To spare the metal of a boat motor's propeller shaft in brackish water, a sacrificial piece must sit on the shaft's end and be easy for the owner to renew. Measured from the outer face of the propeller's nut, the M8 thread stands out 10.2 mm, and the propeller's hollow hub surrounds it, 84 mm across and ending 12.2 mm out. It turns at 1,250 rpm, needs bare metal contact with the shaft, and 3,000 are fitted to new motors each year.

The piece is meant to dissolve, so it is zinc, and it stays bare because a coating would stop it working. Its M8 thread both holds it and makes the electrical contact.

It is 10 mm long, which uses the whole free thread and keeps it 2 mm inside the hub's rim, out of the way of stones and line. The outside is a hexagon of about 19 mm across flats, so an ordinary socket reaches into the hub and turns it. Being symmetrical, it does not upset the propeller's balance.

Die casting gives the hexagon directly. The flats taper by 2 degrees to leave the mould, and the corners are rounded. A cored hole of about 6 mm is then drilled and tapped right through, so swarf can leave at the far end.

CAD program (CadQuery, mm):

```python
"""Anode."""

import cadquery as cq

ANODE_L = 10

profile = cq.Sketch().regularPolygon(11, 6, angle=30).vertices().fillet(1.5)

result = (
    cq.Workplane("XY")
    .placeSketch(profile)
    .extrude(ANODE_L, taper=2)
    .faces(">Z")
    .workplane(origin=(0, 0, ANODE_L))
    .hole(8)
)
```
